This cover closes the open side of a robot's wrist bracket. People touch it, and service staff take it off to reach the plugs.

The datum is the point where the bracket's two axes cross; x points out of the open side, z away from the foot.

- The bracket is 57 mm across. Its wall face lies at x = 3.5. From there, with the sharp corner at z = -3.5, two cheeks fall toward the foot at 45°, with a 10 mm blend radius.
- Two holes in the wall, 2.2 mm across and 3.5 deep, lie 25 mm from the x axis, 45° to either side of the top.
- An M2 thread in a rib faces outward at x = 19, z = -22.5, and takes 4 mm of screw.
- Plugs and a harness loop reach x = 18.

Don't stand proud of the bracket. Indoors, IP40, only knocks and hand pressure. 200 a year.

The cover is a light shell, the same every time, with pegs and a screw boss. I mould it in black ABS.

The form is half a cylinder ending in a quarter ball, with an outside radius of 27.5 mm, 1 mm inside the bracket's. The wall is 2 mm, so the harness loop stays clear. Its edge follows the 45° cheeks, offset by 0.3 mm along z so that it doesn't bind.

Two pegs, 2 mm across and 3 long, locate it in the wall, each backed by a tapered rib. One M2 x 10 screw holds the lower edge. Its head bears 6 mm above the rib, which leaves the 4 mm of thread asked for, and lies 0.5 mm under the surface. The boss widens from 5.6 to 6 mm toward the outer wall, so it releases from the mould.

The model, in CadQuery:

```python
"""Cap 53. The origin is where the bracket's two axes cross, and z points away from the foot; the cap lies toward -x, so x runs opposite to the brief's."""

import math
import cadquery as cq

OD, WALL = 53, 7  # the small servo's diameter, and the wall of its bracket
CLEAR = 2.4  # clearance hole of an M2 screw
BLEND = 10  # radius in which a cheek meets the wall
CAP_PROUD, CAP_WALL, CAP_GAP = 1, 2, 0.3
CAP_SCREW, CAP_SCREW_LENGTH, CAP_SCREW_GRIP = 4, 10, 4  # the screw lies 4 inside the servo's radius, its head just under the cap's face
RIB_BACK = 7.5
PEG_D = 2
PEG_LENGTH = 3
PEG_IN = 1.5
PEGS = (135, 225)


def beside_wall(far, gap=0):
    """The room on a wall's cap side: along the wall, round the blend, and down the cheeks at 45 degrees."""
    w = WALL / 2
    return (
        cq.Workplane("XZ")
        .polyline([(-w, gap - w), (-w, far), (-far, far), (-far, gap - far)])
        .close()
        .extrude(far, both=True)
        .edges(cq.selectors.NearestToPointSelector((-w, 0, gap - w)))
        .fillet(BLEND)
    )


def domed(r):
    """A cylinder under half a ball."""
    return (
        cq.Workplane("XZ")
        .moveTo(0, -2 * r)
        .lineTo(r, -2 * r)
        .lineTo(r, 0)
        .threePointArc((r * math.sqrt(0.5), r * math.sqrt(0.5)), (0, r))
        .close()
        .revolve(360, (0, 0, 0), (0, 1, 0))
    )


def cone(r1, r2, length, start):
    """A cone that runs from its start toward -x."""
    return cq.Workplane(obj=cq.Solid.makeCone(r1, r2, length, cq.Vector(*start), cq.Vector(-1, 0, 0)))


servo_r = OD / 2
r = servo_r + CAP_PROUD
peg_r = servo_r - PEG_IN
pegs = [(peg_r * math.sin(math.radians(a)), -peg_r * math.cos(math.radians(a))) for a in PEGS]
rib_end = (RIB_BACK - servo_r, 0, CAP_SCREW - servo_r)
# Under the head of the cap's screw
cap_screw_at = (rib_end[0] - (CAP_SCREW_LENGTH - CAP_SCREW_GRIP), 0, rib_end[2])

# Half a cylinder under a quarter ball, cut to the bracket's wall and cheeks
part = domed(r).cut(domed(r - CAP_WALL)).intersect(beside_wall(2 * OD, CAP_GAP))

part = part.union(cone(2.8, 3, RIB_BACK - 0.5, rib_end))  # boss of the screw
for y, z in pegs:
    part = part.union(cone(1.1, 1.3, 0.4 * r, (-WALL / 2, y, z)))  # ribs behind the pegs
part = part.intersect(domed(r))

part = part.union(
    cq.Workplane("YZ", origin=(-WALL / 2, 0, 0)).pushPoints(pegs).circle(PEG_D / 2).extrude(PEG_LENGTH)
)

part = part.cut(cone(2.1, 2.25, RIB_BACK, cap_screw_at))
part = part.cut(cq.Workplane("YZ", origin=cap_screw_at).circle(CLEAR / 2).extrude(RIB_BACK))

result = part
```
